This piece joins the tail of an electric cylinder to its lower pivot. Taking the pivot pin's axis as datum: the pin is 20 mm in diameter and made for 64 mm over the outer faces; it passes through a shaft head that measures 33 mm across with its flanged bushes and is rounded to a 24 mm radius. Four tie rods on a 92 mm square end in M8 studs, and their shoulders seat 48 mm from the axis. The motor's end cap begins at 50 mm. The cylinder pushes and pulls with up to 15.9 kN and rocks about the pin. It works indoors, and 120 are wanted each year.

Thrust has to spread from one pin to four rods within 48 mm, so I make fork and flange in one piece. C45 is milled from a block and blackened; at 120 a year a forging die isn't worth its price.

- The fork's gap is 33.3 mm, 0.3 mm more than head and bushes. That leaves two cheeks of 15.35 mm. Pin pressure is 15,900/(2 × 20 × 15.35) = 26 MPa.
- The gap's floor lies 36 mm from the axis, 12 mm clear of the rounded head, with 2 mm root radii.
- The flange is 110 mm square and 12 mm thick, with 9 mm holes for the studs. Two rods pull 7.95 kN, 22 mm beyond the fork's edge: 175 N m on 2,640 mm³ is 66 MPa.

Its top face ends at 48 mm, so the motor's cap keeps 2 mm of air.

CAD program (CadQuery, mm):

```python
"""Tail clevis."""

import cadquery as cq

HEAD_W = 30
BUSH_BORE = 20
BUSH_FLANGE_T = 1.5
CLEVIS_W, CLEVIS_R, TAIL_THROAT, CLEVIS_ROOT_R = 64, 24, 36, 2
CLEVIS_GAP = HEAD_W + 2 * BUSH_FLANGE_T + 0.3
TAIL_T = 12
TIE_SQUARE = 92
MOTOR_W = 110
HOUSING_R = 6
CHAMFER = 0.5
TIE_Z = TAIL_THROAT + TAIL_T
METRIC = {4: (0.7, 3.3, 4.5), 5: (0.8, 4.2, 5.5), 6: (1, 5, 6.6), 8: (1.25, 6.8, 9), 10: (1.5, 8.5, 11)}


def fork(throat, reach):
    """Two cheeks round the tilt pin, which lies along x, joined by a base that ends at z = reach."""
    gap = cq.Workplane("XY").box(CLEVIS_GAP, 2 * CLEVIS_R, 2 * throat).edges("|Y").fillet(CLEVIS_ROOT_R)
    bore = cq.Workplane("YZ").circle(BUSH_BORE / 2).extrude(CLEVIS_W, both=True)
    return (
        cq.Workplane("YZ")
        .moveTo(-CLEVIS_R, 0)
        .threePointArc((0, -CLEVIS_R), (CLEVIS_R, 0))
        .lineTo(CLEVIS_R, reach)
        .lineTo(-CLEVIS_R, reach)
        .close()
        .extrude(CLEVIS_W / 2, both=True)
        .cut(gap)
        .cut(bore)
        .faces("<X or >X")
        .edges(cq.selectors.RadiusNthSelector(0))
        .chamfer(CHAMFER)
    )


clevis = (
    cq.Workplane("XY", origin=(0, 0, TAIL_THROAT))
    .rect(MOTOR_W, MOTOR_W)
    .extrude(TAIL_T)
    .edges("|Z")
    .fillet(HOUSING_R)
    .faces(">Z")
    .workplane(origin=(0, 0, TIE_Z))
    .rect(TIE_SQUARE, TIE_SQUARE, forConstruction=True)
    .vertices()
    .hole(METRIC[8][2])
    .union(fork(TAIL_THROAT, TIE_Z))
)

result = clevis
```
